A rover's two frame sides are tied together at each end of the battery bay. The same member anchors the suspension stays of one axle.

Heights are from the battery tray's top face, x from the middle:
- Frame sides: inner faces at x = ±52. M3 screws enter from outside at heights 8.7 and 19.7. The lower one also carries a stay's ball stud, loaded with 46 N along the truck.
- Upper stays: ball studs with 7 mm feet stand at x = ±42 on a face at height 32.7, held by M3 from above. Each stay pulls 36 N.
- Battery tray: M3 from below at x = ±22.
- Three packs, together 75 mm wide and 47 mm high, must be stopped endways.
- Needed: four a year. Keep it light.

Threads are wanted in the ends, the top and the bottom, so a solid piece suits better than folded sheet. It is milled from 6061 plate, 14 mm thick, as a flat U in one outline; the edge holes are tapped in a jig.

Each end is a post 17 mm wide. It takes two M3 threads 10 mm deep from the side, 11 mm apart, so the frame side cannot turn on the member. One more thread, 8.5 mm deep, enters from the top for the upper stay.

Between the posts only a sill 11 mm high remains. It stops all three packs and holds the tray's screws. Leaving out the middle saves about 57 g of a 129 g block.

The inner corners are R8. At these stay forces the posts see only a few MPa, so the threads and seats set the sizes.

The part in build123d (millimetres):

```python
"""Cross member. Joins the frame's sides, carries the stays and the battery tray, and ends the packs' bay.
Here z counts from the ground, and the battery tray's top face is z = 64.28."""

from build123d import *

TYRE_D = 162
STAY_PIVOT_Z = -8
UPPER_PIVOT_X = 42
SHEET = 2.28
FRAME_X = 52
FRAME_KEEL = 62
MEMBER_T, MEMBER_TOP, MEMBER_POST, MEMBER_SILL, MEMBER_SCREW_Z = 14, 97, 17, 11, 84
CRADLE_SCREW_X = 22
AXLE_Z = TYRE_D / 2
TOP = (Align.CENTER, Align.CENTER, Align.MAX)
SIDES = (1, -1)


def rounded(*corners):
    """Polygon of corners (x, y) or (x, y, radius)."""
    with BuildSketch(mode=Mode.PRIVATE) as outline:
        Polygon(*[c[:2] for c in corners], align=None)
        for corner in corners:
            if len(corner) == 3:
                fillet(outline.vertices().sort_by_distance((*corner[:2], 0))[0], corner[2])
    face = outline.face()
    return face if face.normal_at().Z > 0 else -face


def drill(d, depth, *places):
    """Holes that run down the z of each place."""
    with Locations(*places):
        Cylinder(d / 2, depth, align=TOP, mode=Mode.SUBTRACT)


def facing(point, way):
    """The place at point whose z looks along way."""
    return Plane(origin=point, z_dir=way).location


low, inner = FRAME_KEEL + SHEET, FRAME_X - MEMBER_POST
half = [(FRAME_X, low), (FRAME_X, MEMBER_TOP), (inner, MEMBER_TOP, 2), (inner, low + MEMBER_SILL, 8)]
with BuildPart() as member:
    extrude(Plane.XZ * rounded(*half, *[(-c[0], *c[1:]) for c in half[::-1]]), MEMBER_T / 2, both=True)
    drill(3, 10, *[facing((s * FRAME_X, 0, z), (s, 0, 0)) for s in SIDES for z in (AXLE_Z + STAY_PIVOT_Z, MEMBER_SCREW_Z)])
    drill(3, 8.5, *[(s * UPPER_PIVOT_X, 0, MEMBER_TOP) for s in SIDES])
    drill(3, MEMBER_SILL, *[(s * CRADLE_SCREW_X, 0, low + MEMBER_SILL) for s in SIDES])

result = member.part
```
